- Job: keep the grease of a robot's vertical first axis away from the cables that rise through its middle.
- Datum: underside of the base's deck, up positive. The deck is 15 mm thick, with a 65 mm bore. Its underside has an O-ring recess 70.4 mm across round the bore and four M5 threads on an 80 mm circle.
- The tube stands still. A 65 x 80 x 8 lip seal, from 145 to 153 mm up, turns round it at up to 32 rpm; the lip touches at about 146.
- A gear with a 68 mm bore spins round it below the seal.
- Six cables fill a 52 mm circle inside and twist ±170°.
- A cable seal begins at 160 mm. Under the deck, a drain fitting comes within 46 mm of the axis.
- It is fitted from below. 500 a year.

The tube must be a seal track outside and a smooth cable way inside. I turn it from C45 tube, because that steel takes induction hardening where the lip runs. The track is then plunge-ground without lead, so that it does not pump grease past the lip.

The outside is 64.96 mm, which slides into the 65 mm deck bore and clears the spinning gear by 1.5 mm. The bore is 56 mm: 4 mm more than the cables need, with a 4.5 mm wall left.

A flange 90 mm across and 5 mm thick covers the O-ring recess, takes the four screws and passes the drain fitting. The top ends at 158 mm, below the cable seal. Its last 5.5 mm taper to 61 mm, so the lip opens as the tube comes up from below. The lower mouth flares to 63 mm, where the cables bend in.

CAD program (build123d, mm):

```python
"""J1 guard tube. Up is +z; the underside of the base's deck lies at z = 165."""

import math
from dataclasses import dataclass, replace
from build123d import *

SLIP = 0.04
PRESS = 0.03
LEAD = 0.5  # lead-in chamfer
DOWEL_PLAY, DOWEL_FLOAT = 0.06, 1  # where a dowel slides in: on its diameter, and each way along a slot
PITCHES = {3: 0.5, 4: 0.7, 5: 0.8, 6: 1, 8: 1.25, 10: 1.5, 12: 1.75}
CLEARANCE = {3: 3.4, 4: 4.5, 5: 5.5, 6: 6.6, 8: 9, 10: 11, 12: 13.5}
COUNTERBORE = {3: 6.5, 4: 8, 5: 10, 6: 11, 8: 15, 10: 18, 12: 20}
WASHERS = {4: (4.3, 9, 0, 0.8), 10: (10.5, 20, 0, 2)}  # ISO 7089


def top(z, x=0, y=0):
    return Plane((x, y, z), (1, 0, 0), (0, 0, 1))


def under(z, x=0, y=0):
    return Plane((x, y, z), (1, 0, 0), (0, 0, -1))


def polar(radius, angle, centre=(0, 0)):
    return centre[0] + radius * math.cos(math.radians(angle)), centre[1] + radius * math.sin(math.radians(angle))


def circle_of(count, diameter, first=0):
    return [polar(diameter / 2, first + 360 * k / count) for k in range(count)]


@dataclass
class Seat:
    """Flat-bottomed bores, sunk into the metal behind a face."""

    face: Plane
    d: float
    depth: float
    lead: float = LEAD
    spots: tuple = ((0, 0),)


@dataclass
class Pocket:
    """A flat-bottomed recess of any outline, sunk into the metal behind a face."""

    face: Plane
    shape: Face
    depth: float


@dataclass
class Bolts:
    """Screws of one joint. The face is the joint; the heads, or their washers, bear at grip above it, sunk so deep into their piece."""

    face: Plane
    spots: list
    size: int
    length: float
    grip: float
    sunk: float = 0
    through: float = 0  # the depth of a tapping hole that runs on into a chamber
    washer: bool = False
    fine: float = 0  # the pitch, if it is not the coarse one

    @property
    def pitch(self):
        return self.fine or PITCHES[self.size]

    @property
    def rise(self):
        return self.grip + (WASHERS[self.size][3] if self.washer else 0)

    @property
    def counterbore(self):
        return WASHERS[self.size][1] + 1 if self.washer else COUNTERBORE[self.size]

    @property
    def thread(self):
        return self.length - self.rise + 2 * self.pitch

    @property
    def drilled(self):
        return self.through or self.thread + 2 * self.pitch

    @property
    def heads(self):
        return [self.face.location * Pos(u, v, self.rise) for u, v in self.spots]

    def at(self, place):
        return replace(self, face=Plane(place * self.face.location))

    def threads(self):
        ends = [[list(self.face.from_local_coords((u, v, w))) for w in (0, -self.thread)] for u, v in self.spots]
        return [{"male": False, "d": self.size, "pitch": self.pitch, "from": a, "to": b} for a, b in ends]


@dataclass
class Dowel:
    """The pin that clocks a joint. It is pressed into the piece behind the face, and slides into the piece above it."""

    face: Plane
    spot: tuple
    d: float
    length: float

    @property
    def tight(self):
        return Seat(self.face, self.d - (PRESS if self.d > 5 else 0.01), self.length / 2 + 1, 0.3, [self.spot])

    @property
    def loose(self):
        return Seat(Plane(self.face.origin, self.face.x_dir, -self.face.z_dir), self.d + DOWEL_PLAY, self.length / 2 + 1, 0.3, [(self.spot[0], -self.spot[1])])

    @property
    def slot(self):
        """In place of the loose hole: it points at the pilot, so that the pilot alone centres the joint and the pin only clocks it."""
        hole, middle = self.loose, Vector(self.loose.spots[0])
        ends = [middle + middle.normalized() * way * DOWEL_FLOAT for way in (-1, 1)]
        return Pocket(hole.face, outline(*[(end.X, end.Y, hole.d / 2, HUB) for end in ends]), hole.depth)

    def at(self, place):
        return replace(self, face=Plane(place * self.face.location))


def turned(profile, on=Plane.XY):
    """A profile of (diameter, height) pairs, revolved about the normal of a plane. A third number rounds that corner."""
    with BuildPart() as body:
        with BuildSketch(Plane(on.origin, on.x_dir, -on.y_dir)) as half:
            Polygon(*[(d / 2, h) for d, h, *_ in profile], align=None)
            for d, h, radius in [corner for corner in profile if len(corner) == 3]:
                fillet(half.vertices().sort_by_distance((d / 2, h))[0], radius)
        revolve(axis=Axis(on.origin, on.z_dir))
    return body.part


def chamfered(profile, size=LEAD):
    """The same profile, which runs anticlockwise, with its square outside corners broken."""
    out = []
    for before, here, after in zip(profile[-1:] + profile, profile, profile[1:] + profile[:1]):
        p, a, b = (Vector(d / 2, h) for d, h in (here, before, after))
        if here[0] and abs((p - a).dot(b - p)) < 1e-6 and (p - a).cross(b - p).Z > 0 and min((p - a).length, (b - p).length) > 1.9 * size:
            out += [(round(2 * q.X, 3), round(q.Y, 3)) for q in (p + (a - p).normalized() * size, p + (b - p).normalized() * size)]
        else:
            out.append(here)
    return out


def sink(face, spots, profile):
    cutter = turned(profile)
    add([face.location * Pos(u, v) * cutter for u, v in spots], mode=Mode.SUBTRACT)


def drill(*joints):
    for b in joints:
        hole, wide, mouth = CLEARANCE[b.size], b.counterbore, b.grip + b.sunk + 0.5
        upper = [(hole, b.grip), (wide, b.grip), (wide, mouth)] if b.sunk else [(hole, mouth)]
        sink(b.face, b.spots, [(0, -0.5), (hole, -0.5), *upper, (0, mouth)])


HUB = "hub"


def outline(*nodes):
    """A face, anticlockwise round corners (u, v, radius of the corner) and round circles (u, v, radius, HUB)."""
    reach, runs, edges = [n[2] if HUB in n else 0 for n in nodes], [], []
    for k, node in enumerate(nodes):
        a, b, ra, rb = Vector(node[:2]), Vector(nodes[k + 1 - len(nodes)][:2]), reach[k], reach[k + 1 - len(nodes)]
        out = Vector(polar(1, math.degrees(math.atan2((b - a).Y, (b - a).X) - math.acos((ra - rb) / (b - a).length))))
        runs.append((a + out * ra, b + out * rb))
    for k, (start, end) in enumerate(runs):
        if reach[k]:
            edges.append(Edge.make_tangent_arc(runs[k - 1][1], runs[k - 1][1] - runs[k - 1][0], start))
        edges.append(Edge.make_line(start, end))
    face = Face(Wire(edges))
    for node in nodes:
        if HUB not in node and node[2]:
            face = face.fillet_2d(node[2], [face.vertices().sort_by_distance(node[:2])[0]])
    return face if face.normal_at().Z > 0 else -face


@dataclass
class Cycloidal:
    """A two-stage cycloidal reducer with its main bearings. Its output face is z = 0."""

    output: float
    case: float
    flange: float
    flange_from: float
    flange_to: float
    length: float
    bore: float
    o_ring: float  # in the output face, inside its screws
    case_bolts: Bolts
    output_bolts: Bolts

    @property
    def dowel(self):
        """On the circle of the output screws, midway between the first two."""
        middle = Vector(self.output_bolts.spots[0]) + Vector(self.output_bolts.spots[1])
        spot = middle.normalized() * Vector(self.output_bolts.spots[0]).length
        return Dowel(top(0), (spot.X, spot.Y), 8, 20)


J1_UNIT = Cycloidal(176, 199, 250, 36, 58, 70, 71, 116, Bolts(top(-58), circle_of(12, 226, 12), 10, 40, 22), Bolts(top(0), circle_of(9, 140), 12, 35, 15))
J1_Z = 180
J1_PLACE = under(J1_Z).location
J1_OUTPUT_BOLTS = J1_UNIT.output_bolts.at(J1_PLACE)
DECK_FACE = J1_Z - J1_OUTPUT_BOLTS.grip
J1_TUBE, J1_TUBE_BORE, J1_TUBE_TOP = 65, 56, 323
J1_TUBE_BOLTS = Bolts(under(DECK_FACE), circle_of(4, 80, 45), 5, 12, 5)
J1_TUBE_PROFILE = chamfered([(J1_TUBE_BORE, DECK_FACE + 1), (J1_TUBE_BORE + 7, DECK_FACE - 5), (90, DECK_FACE - 5), (90, DECK_FACE), (J1_TUBE - SLIP, DECK_FACE), (J1_TUBE - SLIP, J1_TUBE_TOP - 5.5),
                             (J1_TUBE - 4, J1_TUBE_TOP), (J1_TUBE_BORE, J1_TUBE_TOP)], 1)

with BuildPart() as tube:
    add(turned(J1_TUBE_PROFILE))
    drill(J1_TUBE_BOLTS)

result = tube.part
```
